- The torso-side half of a toy robot's right upper arm. 100,000 a year.
- Datum: the shoulder axis at the arm's seam plane. Distances run from the seam toward the torso.
- A lever from the torso swings the arm while the toy walks. Its 13.9 mm journal ends at 17 mm. It has a 10.9 mm step from 17 to 14.5 mm, with an O-ring, 10.5 × 2 mm, at 15.8 mm, which the journal's end backs. Then a 5 mm spigot runs on to 6.3 mm, with a 7 mm screw head on its end.
- The ring must take the arm along, yet slip at about 90 N mm when a child turns the arm right round.
- The chest's side is 17.8 mm from the seam.
- Outer half: its edge has a rebate on the inside, 0.9 mm wide and 1.2 mm deep from the seam, for a lip on this half. A 5.2 mm post 12.6 mm above the axis ends at 1 mm. Another, on the elbow axis 59 mm below, ends at 8.2 mm. Both take 2.6 × 8 mm screws.
- The forearm turns on that lower post. Its tongue has an 8.5 mm radius and reaches 7.3 mm from the seam. Tightening the screw must not pinch it.

Friction at the shoulder comes from one diameter. A 14.2 mm bore round the lever's 10.9 mm step leaves 1.65 mm for the 2 mm cord, a squeeze of about a sixth. The slip torque is to be confirmed on samples. The ring should not also carry the arm, so a 5.2 mm bore behind it turns on the lever's 5 mm spigot, and the screw head there keeps the arm on.

I mould this half in ABS, 1.8 mm thick, parted on the arm's seam. The shoulder's round end stops 17.3 mm from the seam, 0.5 mm short of the chest.

At the elbow, the cheek's inner face is 7.4 mm from the seam, 0.1 mm clear of the tongue. The outer half's post enters the cheek and seats at 8.2 mm. The screw's head bears on a floor 1.8 mm thick over the post's end, so it clamps post to cheek and leaves the tongue its play. The upper screw lies in a well inside the shoulder, where the torso hides it.

CAD program (build123d, mm):

```python
"""Right upper arm inner."""

import math
from functools import cache, partial
from build123d import *

WALL = 1.8
DRAFT, PIN_DRAFT = 1, 0.6
LAP, LAP_PLAY, REVEAL = 1.2, 0.1, 0.3  # the lip of a seam, its play, and the line that it leaves outside
PLAY = 0.2  # on the diameter of a moulded pivot
SCREW_HOLE = 2.9
POST_D, WELL_D, WELL_BORE, WELL_FLOOR, SPIGOT = 5.2, 8.2, 5.8, 1.8, 0.8
PIVOT_D = 5
ARM_X = 70.3  # the seam, from the robot's middle; LEVER_STEPS and LEVER_END are measured from there too
UPPER_ARM = 59
SHOULDER_R, SHOULDER_ROOT = 21.5, (17.3, 19.8)  # radius at the seam; length and radius toward the torso
DOME = [(0, SHOULDER_R, 0), (6, 20.7, 0.3), (12, 18.6, 0.9), (17.5, 15.2, 1.6), (21.5, 10.6, 2.1), (23.6, 5.5, 2.4), (24.2, 1.5, 2.5)]  # x, radius, drop
ARM_R, ELBOW_R, TONGUE_X, CHEEK_X = (12.8, 11.6), 8.5, 7.4, 12.3
ELBOW_RELIEF = 26
ELBOW_ROOF = 11.5
LEVER_STEPS = (53.3, 55.8)
LEVER_END = 64
ARM_RING_BORE = 14.2
DOME_SCREW, DOME_MEET = (0, 12.6), -1


def turned(point, angle, about=(0, 0)):
    """A point of a plane, turned anticlockwise."""
    c, s = math.cos(math.radians(angle)), math.sin(math.radians(angle))
    u, v = point[0] - about[0], point[1] - about[1]
    return about[0] + u * c - v * s, about[1] + u * s + v * c


def outline(corners, inset=0):
    """A polygon of corners (u, v) or (u, v, radius), drawn smaller all round by inset."""
    points = [Vector(*c[:2]) for c in corners]
    sense = math.copysign(1, sum(a.cross(b).Z for a, b in zip(points, points[1:] + points[:1])))
    moved, radii = [], []
    for k, corner in enumerate(corners):
        a, b = (points[k] - points[k - 1]).normalized(), (points[(k + 1) % len(points)] - points[k]).normalized()
        moved.append(points[k] + Vector(0, 0, sense).cross(a + b) * (inset / (1 + a.dot(b))))
        radii.append(max(corner[2] - inset * math.copysign(1, a.cross(b).Z * sense), 0.8) if corner[2:] else 0)
    with BuildSketch() as sketch:
        Polygon(*moved[:: int(sense)], align=None)
        for point, radius in zip(moved, radii):
            if radius:
                fillet(sketch.vertices().sort_by_distance(point)[0], radius)
    return sketch.sketch.face()


def oblong(u0, u1, v0, v1, radius=None):
    return outline([(u, v, radius) if radius else (u, v) for u, v in ((u0, v0), (u1, v0), (u1, v1), (u0, v1))])


def disc(radius, at=(0, 0)):
    return Face(Wire.make_circle(radius, Plane((*at, 0))))


def across(axis, at):
    """The plane square to an axis; its sketch has the other two axes, in their order."""
    return {"x": Plane.YZ.offset(at), "y": Plane.XZ.offset(-at), "z": Plane.XY.offset(at)}[axis]


def spot(axis, at, uv):
    return across(axis, at).from_local_coords(uv)


def prism(face, axis, root, tip, draft=0, edge=0):
    """A sketch drawn along an axis from root to tip, narrowing by the draft, with the edge of its tip rounded."""
    with BuildPart() as solid:
        extrude(face, abs(tip - root), taper=draft)
        if edge:
            fillet(max(solid.faces(), key=lambda f: abs(f.center().Z)).edges(), edge)
        if (solid.part.center().Z < 0) != ((tip < root) != (axis == "y")):
            mirror(about=Plane.XY, mode=Mode.REPLACE)
    return across(axis, root) * solid.part


def peg(d, axis, root, tip, uv=(0, 0), draft=PIN_DRAFT, lead=0):
    """A round peg or core pin, d at its tip and thicker toward its root, with a lead-in chamfer."""
    start, length = spot(axis, root, uv), abs(tip - root)
    foot = d / 2 + length * math.tan(math.radians(draft))
    end = [(d / 2, length - lead), (d / 2 - lead, length)] if lead else [(d / 2, length)]
    return Plane(start, z_dir=spot(axis, tip, uv) - start) * lathe([(0, 0), (foot, 0), *end, (0, length)])


def bore(d, axis, start, end, uv=(0, 0)):
    return peg(d, axis, start, end, uv, draft=0)


def half_space(axis, at, side):
    return prism(oblong(-400, 400, -400, 400), axis, at, at + side * 400)


def lathe(points):
    """A solid of revolution about z from its section (radius, z)."""
    with BuildPart() as solid:
        with BuildSketch(Plane.XZ):
            add(outline(points))
        revolve(axis=Axis.Z)
    return solid.part


def inward(points, inset):
    """Points of a rising profile (radius, height), moved square to it toward the axis."""
    ways = [Vector(*points[min(k + 1, len(points) - 1)]) - Vector(*points[max(k - 1, 0)]) for k in range(len(points))]
    return [(r - inset * w.Y / w.length, z + inset * w.X / w.length) if r else (0, z - inset) for (r, z), w in zip(points, ways)]


def seam_plug(body, axis, to):
    """A body's face in the plane of its seam, drawn out along the axis."""
    faces = body.faces().filter_by(across(axis, 0)).filter_by(lambda f: abs(across(axis, 0).to_local_coords(f.center()).Z) < 0.01)
    with BuildPart() as plug:
        extrude(faces, abs(to), dir=spot(axis, to, (0, 0)))
    return plug.part


def seam_lip(body, axis, side):
    return seam_plug(body(WALL / 2 + LAP_PLAY), axis, -side * LAP) - seam_plug(body(WALL), axis, -side * 2 * LAP)


def half_shell(body, axis, side, lip):
    """A hollow half on one side of a seam, with the lip or with the rebate that takes it. body(inset) is its outside, drawn smaller."""
    with BuildPart() as shell:
        add(body(0))
        add(body(WALL), mode=Mode.SUBTRACT)
        if lip:
            add(seam_lip(body, axis, side))
        else:
            add(seam_plug(body(WALL / 2), axis, side * LAP), mode=Mode.SUBTRACT)
            add(half_space(axis, side * REVEAL, -side), mode=Mode.SUBTRACT)
    return shell.part


def well(axis, root, meet, uv):
    """The tube in which a screw's head lies; its end takes the tip of the post."""
    way = math.copysign(1, meet - root)
    return peg(WELL_D, axis, root, meet + way * SPIGOT, uv) - peg(POST_D + PLAY / 2, axis, meet + way * 2, meet, uv, draft=5)


def well_bore(axis, outside, meet, uv):
    """The room for a screw's head and the driver, and the hole for its shank."""
    way = math.copysign(1, meet - outside)
    return peg(WELL_BORE, axis, outside, meet - way * WELL_FLOOR, uv) + bore(SCREW_HOLE, axis, outside, meet, uv)


def elbow_gap(side, up, inset):
    """What is cut from an arm's end (up = 1) or a forearm's top (up = -1): the faces left meet when the arm is straight, and at a right angle."""
    front = [(-ELBOW_ROOF * math.tan(math.radians(ELBOW_RELIEF)), ELBOW_ROOF), (-25, ELBOW_ROOF)] if up > 0 else [turned((-30, 0), ELBOW_RELIEF)]
    corners = [(0, 0), *front, (front[-1][0], -up * 30), (25, -up * 30), (25, 0)]
    return prism(outline(corners, -inset - 0.2), "x", side * 20, 0, PIN_DRAFT)


@cache
def upper_arm_body(side, inset=0):
    """The outer half (side = 1) or the inner half (side = -1) of shoulder and upper arm."""
    with BuildPart() as body:
        with Locations((0, 0, -UPPER_ARM - 1)):
            Cone(ARM_R[1] - inset, ARM_R[0] - inset, UPPER_ARM - 5, align=(Align.CENTER, Align.CENTER, Align.MIN), rotation=(0, 0, 90 + 90 * side))
        add(Pos(Z=-UPPER_ARM) * elbow_gap(side, 1, inset), mode=Mode.SUBTRACT)
        add(half_space("x", 0, -side), mode=Mode.SUBTRACT)
        if side > 0:
            rows = inward([(r, x) for x, r, _ in DOME], inset)
            loft([across("x", x if k else 0) * disc(r, (0, -row[2])) for k, ((r, x), row) in enumerate(zip(rows, DOME))])
        else:
            length, root = SHOULDER_ROOT
            with BuildSketch() as section:
                with BuildLine():
                    ThreePointArc((0, SHOULDER_R - inset), (-length / 2, (SHOULDER_R + root) / 2 + 0.3 - inset), (inset - length, root - inset))
                    Polyline((inset - length, root - inset), (inset - length, 0), (0, 0), (0, SHOULDER_R - inset))
                make_face()
                fillet(section.vertices().group_by(Axis.X)[0].sort_by(Axis.Y)[-1], max(1.2 - inset, 0.5))
            revolve(axis=Axis.X)
    return body.part


ELBOW = (0, -UPPER_ARM)
CHEEK_FLOOR = TONGUE_X + SPIGOT + WELL_FLOOR  # where the elbow screw's head bears


def tongue_room(side):
    return peg(2 * ELBOW_R + 0.6, "x", -side * 2, side * TONGUE_X, ELBOW)


def upper_arm_half(side):
    with BuildPart() as half:
        add(half_shell(partial(upper_arm_body, side), "x", side, lip=side < 0))
        add(tongue_room(side), mode=Mode.SUBTRACT)
        add(prism(disc(ELBOW_R, ELBOW), "x", side * TONGUE_X, side * CHEEK_X, DRAFT, 0.9))
    return half.part


def cheek_hollow(side):
    """The outer cheek is cored from within; the inner one from without, for the screw's head."""
    root, floor = (TONGUE_X - 1, CHEEK_X - WALL - 0.2) if side > 0 else (-CHEEK_X - 1, -CHEEK_FLOOR)
    return bore(2 * (ELBOW_R - 2.1), "x", root, floor, ELBOW)


def lever_socket():
    """The seat of the O-ring, the bearing on the lever's end, and the well of the dome's screw."""
    outside, floor = -SHOULDER_ROOT[0] - 1, LEVER_STEPS[1] + 0.1 - ARM_X
    return [peg(ARM_RING_BORE, "x", outside, floor), peg(ARM_RING_BORE - 0.2, "x", outside, outside + 1.6, draft=45),
            peg(PIVOT_D + PLAY, "x", floor, LEVER_END - ARM_X), well_bore("x", outside, DOME_MEET, DOME_SCREW)]


@cache
def make_left_upper_arm_inner():
    with BuildPart() as half:
        add(upper_arm_half(-1))
        root = 1 - SHOULDER_ROOT[0]
        add([peg(ARM_RING_BORE + 2 * WALL, "x", root, LEVER_STEPS[1] + WALL - ARM_X), peg(PIVOT_D + 2 * WALL, "x", root, LEVER_END - 0.2 - ARM_X), well("x", root, DOME_MEET, DOME_SCREW)])
        add([*lever_socket(), cheek_hollow(-1), bore(SCREW_HOLE, "x", -CHEEK_X, 0, ELBOW), peg(POST_D + PLAY, "x", 0, -TONGUE_X - SPIGOT, ELBOW)], mode=Mode.SUBTRACT)
    return half.part


piece = make_left_upper_arm_inner()

with BuildPart() as other:
    add(piece)
    mirror(about=Plane.YZ, mode=Mode.REPLACE)

result = other.part
```
